A hinged rail that shuts a bag clamp must close by itself when the thumb lets go. It turns through 48° on a 5 mm axle, and four springs side by side share the work, each with 16 mm of axle. Each spring should give at least 0.04 N m with the rail shut, and no more than 0.1 N m with it open. The fixed sheet, 1.2 mm thick, has its top 7 mm below the axle and a 2 mm hole 2.9 mm toward the tray. The rail's roof passes 6.9 mm above the axle, rising toward the tray by 8°, and is to be pushed up on the side away from the tray. Spills and disinfectant reach the clamp. With eight springs in each machine, 3,200 are needed a year.

The torque has to stay nearly level over 48°, so I use a torsion spring with many coils and a large preload. It is wound from 1 mm stainless spring wire, which stands the wet.

With the rail shut, the mean coil diameter is 6.8 mm. That leaves 5.8 mm inside for the 5 mm axle, and the coil's outer radius of 3.9 mm stays under the roof. About 9.2 turns at 1.1 mm pitch take 11 mm of the 16 mm available.

The rate is 185,000 / (64 × 6.8 × 9.2) = 46 N mm per radian. With 55° of preload the spring gives 0.044 N m shut; at 103° it gives 0.083 N m. The wire then sees about 950 MPa, including the curvature of the coil.

One straight leg, 9 mm long, drops through the hole in the sheet. The other is 8.5 mm long and lifts the roof in front of the axle. Neither leg needs a hook or a second bend.

The model shows the spring free, as the winder makes it. Wound to its fitted shape it would have no preload and give nothing shut, where 0.04 N m is needed. So the free shape has 55° less coil, which is 9.06 turns at a mean diameter of 6.9 mm, with the lifting leg standing 55° further up. That leg is folded forward as the rail goes on.

The model, in CadQuery:

```python
"""Clamp spring, in its free shape, as it is wound; fitted, with the rail shut, it has 55 degrees more coil.
Origin on the axle's centre line, level with the leg that drops into the fixed sheet; the coil runs along +Z, +X points toward the tray and +Y up."""

import math
import cadquery as cq

AXLE = dict(y=-244, z=238.2, d=5, x=212.4)
RAIL = dict(x=194, front=-256, back=-229, low=231, lip=233.2, brow=244.5, top=248.5)
CLAMP_SHEET = 1.2
CLAMP_SPRING = dict(x=(143, 159), wire=1.0, r=3.4, pitch=1.1, coils=9, leg=9, reach=8.5, preload=55, hole=2)


def rail_corners(inset):
    """The rail's section, so far inside its outer face."""
    r = RAIL
    slope = (r["top"] - r["brow"]) / (r["back"] - r["front"])
    roof = lambda y: r["brow"] + (y - r["front"]) * slope - inset * math.hypot(1, slope)
    front, back = r["front"] + inset, r["back"] - inset
    return [(front, r["low"]), (front, roof(front)), (back, roof(back)), (back, r["lip"])]


def spring_wrap():
    """Degrees of coil, with the rail shut, from the leg in the fixed sheet to the leg that lifts the rail's roof in front of the axle."""
    s, (_, brow, crest, _) = CLAMP_SPRING, rail_corners(CLAMP_SHEET)
    slope, coil = math.atan2(crest[1] - brow[1], crest[0] - brow[0]), s["r"] + s["wire"] / 2
    headroom = (brow[1] - AXLE["z"]) * math.cos(slope) - (brow[0] - AXLE["y"]) * math.sin(slope)
    rise = math.asin(headroom / math.hypot(coil, s["reach"])) - math.atan2(coil, s["reach"])
    return 360 * s["coils"] + 90 + round(math.degrees(slope - rise), 1)


s, fitted = CLAMP_SPRING, spring_wrap()
wrap = fitted - s["preload"]
free_r = s["r"] * fitted / wrap  # the same wire in less coil is wider
high = s["pitch"] * wrap / 360

coil = cq.Wire.makeHelix(s["pitch"], high, free_r)
spring = (
    cq.Workplane(cq.Plane(origin=coil.startPoint(), normal=coil.tangentAt(0)))
    .circle(s["wire"] / 2)
    .sweep(cq.Workplane(obj=coil), isFrenet=True)
)

leg = (
    cq.Workplane("XZ", origin=(free_r, 0.1, 0))
    .circle(s["wire"] / 2 - 0.02)
    .extrude(s["leg"] + 0.1)
)
reach = (
    cq.Workplane("XZ", origin=(free_r, -0.1, high))
    .circle(s["wire"] / 2 - 0.02)
    .extrude(-(s["reach"] + 0.1))
    .rotate((0, 0, 0), (0, 0, 1), wrap)
)

result = spring.union(leg).union(reach)
```
